Three gear pinions in a robot are each clamped endways on a 35 mm motor shaft by a washer and one M10 screw in the shaft's end. The washer lies in a round recess of 44.5 mm diameter in the pinion, on a floor that stands 0.5 mm beyond the shaft's end and has a 35 mm bore with a 10 mm keyway out to 20.8 mm radius; measured from that floor, washer and screw together have 13 mm of room. It must carry the full tension of a high-strength M10, about 50 kN, while the motor reverses all day in grease, and 300 are needed a year.

The washer spans a 35 mm bore and bears only on the rim around it, so it works as a small plate in bending and needs thickness. I make it 9 mm thick and 44 mm across, which drops into the recess with 0.25 mm all round. After its 0.8 mm chamfer the bearing ring runs from 17.5 to 21.2 mm radius, about 415 mm² without the keyway, so 50 kN presses on it with 120 MPa.

A cap head would stand 10 mm on top and reach 19 mm, past the room. I countersink the hole instead: a 23 mm mouth sinks the head 0.3 mm under the face and leaves 3 mm of straight 11 mm hole below the cone. The whole joint then ends 9 mm above the floor. The cone also centres the washer. It costs tension, though: a countersunk socket screw is rated for only about 80% of a cap screw's load, so this one is tightened to 40 kN, not 50. That still holds the pinion, whose key takes the torque and whose straight teeth do not push endways.

C45 is strong enough without hardening, but at 50 kN only just. The head presses at a mean radius of 8.7 mm and the rim bears at 19.4 mm, so 50 kN bends the ring's section with 50 × 10.7 / 2π = 85 N m; in normalised bar of 305 MPa yield it gives way at about 87 N m. At 40 kN the moment is 68 N m, which leaves a fifth in hand. The hole's lower edge yields a little at the first tightening, so the washer must not be made thinner. The piece is turned on both faces from bar, then drilled and countersunk.

The part in build123d (millimetres):

```python
"""End washer."""

import math
from collections import namedtuple
from build123d import *

STOCK = 3
LEAD_IN = 0.8
SLOT_FLOAT, SLOT_LEAD_IN = 1, 0.5  # a dowel's room each way along its slot, and the slot's chamfer
CLEARANCE = {3: 3.4, 4: 4.5, 6: 6.6, 8: 9, 10: 11, 12: 13.5, 16: 17.5, 20: 22}
HEAD_SUNK = 0.3
Cord = namedtuple("Cord", "d width depth")  # of an O-ring, and its groove
CORD = Cord(3, 4, 2.3)
END_WASHER_R, END_WASHER_THICK = 22, 9


def up(z):
    return Pos(0, 0, z)


def polar(r, angle):
    return r * math.cos(math.radians(angle)), r * math.sin(math.radians(angle))


SIDES = (-1, 1)


def joined(arcs):
    """The face inside arcs (start, middle, end) and corners (point,), with straight lines from one to the next."""
    edges = []
    for arc, following in zip(arcs, arcs[1:] + arcs[:1]):
        if len(arc) == 3:
            edges.append(Edge.make_three_point_arc(*arc))
        if (arc[-1] - following[0]).length > 1e-6:
            edges.append(Edge.make_line(arc[-1], following[0]))
    face = Face(Wire(edges))
    return face if face.normal_at().Z > 0 else joined([arc[::-1] for arc in arcs[::-1]])


def rounded(*corners):
    """A polygon of corners (u, v) or (u, v, radius)."""
    points, arcs = [Vector(*corner[:2]) for corner in corners], []
    for k, (point, corner) in enumerate(zip(points, corners)):
        if len(corner) == 2 or not corner[2]:
            arcs.append((point,))
            continue
        a, b = (points[k - 1] - point).normalized(), (points[(k + 1) % len(points)] - point).normalized()
        half, r = math.acos(a.dot(b)) / 2, corner[2]
        arcs.append((point + a * (r / math.tan(half)), point + (a + b).normalized() * (r / math.sin(half) - r), point + b * (r / math.tan(half))))
    return joined(arcs)


def oblong(u0, u1, v0, v1, r=0):
    return rounded((u0, v0, r), (u1, v0, r), (u1, v1, r), (u0, v1, r))


def belt(*circles):
    """The outline of a belt round circles (u, v, radius), anticlockwise; a negative radius makes a hollow."""
    normals = [math.degrees(math.atan2(b[1] - a[1], b[0] - a[0]) - math.acos((a[2] - b[2]) / math.dist(a[:2], b[:2]))) for a, b in zip(circles, circles[1:] + circles[:1])]
    arcs = []
    for k, (u, v, r) in enumerate(circles):
        sweep = (normals[k] - normals[k - 1]) % 360 - (360 if r < 0 else 0)
        arcs.append(tuple(Vector(u, v) + Vector(*polar(r, normals[k - 1] + sweep * f)) for f in ((0, 0.5, 1) if r else (0,))))
    return joined(arcs)


PLAN = Location()
CUT = Mode.SUBTRACT


def prism(outline, start, end, view=PLAN, mode=Mode.ADD):
    extrude(view * up(start) * outline, amount=end - start, mode=mode)


def spun(profile):
    return Solid.revolve(Plane.XZ * rounded(*profile), 360, Axis.Z)


def turned(profile, places=(PLAN,), mode=Mode.ADD):
    """Revolves corners (radius, z) about each place's z."""
    solid = spun(profile)
    add([place * solid for place in places], mode=mode)


def sleeve(inner, outer, z0, z1):
    return [(inner, z0), (outer, z0), (outer, z1), (inner, z1)]


Blend = namedtuple("Blend", "r z radius")


def broken(*corners):
    """A lathe profile; a corner (radius, z, size) is chamfered, and a Blend is rounded."""
    profile = []
    for k, corner in enumerate(corners):
        if len(corner) == 2 or isinstance(corner, Blend):
            profile.append(corner)
            continue
        for other in (corners[k - 1], corners[(k + 1) % len(corners)]):
            f = corner[2] / math.dist(corner[:2], other[:2])
            profile.append((corner[0] + (other[0] - corner[0]) * f, corner[1] + (other[1] - corner[1]) * f))
    return profile


Drilling = namedtuple("Drilling", "places d depth tap thread pitch reamed sink", defaults=(0, 0, 0, False, 0))
Flat = namedtuple("Flat", "place width height r rim", defaults=(10, 0))
SpotFaces = namedtuple("SpotFaces", "places d height")
Groove = namedtuple("Groove", "place r cord", defaults=(CORD,))
DowelSlot = namedtuple("DowelSlot", "place width depth")  # it lies along the place's x


def countersunk(places, size, depth, sunk=HEAD_SUNK):
    """For an ISO 10642 head, which lies so far under the face."""
    return Drilling(places, CLEARANCE[size], depth, sink=round(2.24 * size + 2 * sunk, 2))


def drill(*drillings):
    cutters = []
    for hole in drillings:
        r, mouth = hole.d / 2, (hole.tap or hole.d) / 2
        cone = hole.sink / 2 - r if hole.sink else 0.5
        entry = [(mouth + cone, 0), (mouth, -cone)] if hole.tap or hole.reamed or hole.sink else [(r, 0)]
        thread = [(mouth, -hole.thread), (r, -hole.thread)][: 1 + (hole.depth > hole.thread)] if hole.tap else []
        cutter = spun([(0, 0), *entry, *thread, (r, -hole.depth), (0, -hole.depth - 0.6 * r)])
        cutters += [place * cutter for place in hole.places]
    add(cutters, mode=CUT)


def slot_outline(slot, out=0):
    return belt(*[(s * SLOT_FLOAT, 0, slot.width / 2 + out) for s in SIDES])


def machine(*features):
    for feature in features:
        if isinstance(feature, Flat):
            prism(oblong(-feature.width / 2, feature.width / 2, -feature.height / 2, feature.height / 2, feature.r), 0, STOCK + 1, feature.place, CUT)
        elif isinstance(feature, SpotFaces):
            turned(sleeve(0, feature.d / 2, 0, feature.height), feature.places, CUT)
        elif isinstance(feature, Groove):
            turned(sleeve(feature.r - feature.cord.width / 2, feature.r + feature.cord.width / 2, -feature.cord.depth, 0), [feature.place], CUT)
        elif isinstance(feature, DowelSlot):
            prism(slot_outline(feature), -feature.depth, 0, feature.place, CUT)
            extrude(feature.place * slot_outline(feature, SLOT_LEAD_IN), amount=-2 * SLOT_LEAD_IN, taper=45, mode=CUT)
        else:
            corners, level = [(0, STOCK + 1), (feature.face_r, STOCK + 1), (feature.face_r, 0)], 0
            for r, depth in feature.steps:
                corners, level = corners + [(r, level, LEAD_IN), (r, -depth)], -depth
            turned(broken(*corners, (0, level)), [feature.place], CUT)


END_WASHER = broken((0, 0), (END_WASHER_R, 0, 0.8), (END_WASHER_R, END_WASHER_THICK, 0.5), (0, END_WASHER_THICK))
END_WASHER_HOLES = [countersunk([up(END_WASHER_THICK)], 10, END_WASHER_THICK)]
profile = END_WASHER
holes = END_WASHER_HOLES
features = ()

with BuildPart() as piece:
    with BuildSketch(Plane.XZ):
        add(rounded(*profile))
    revolve(axis=Axis.Z)
    machine(*features)
    if holes:
        drill(*holes)

result = piece.part
```
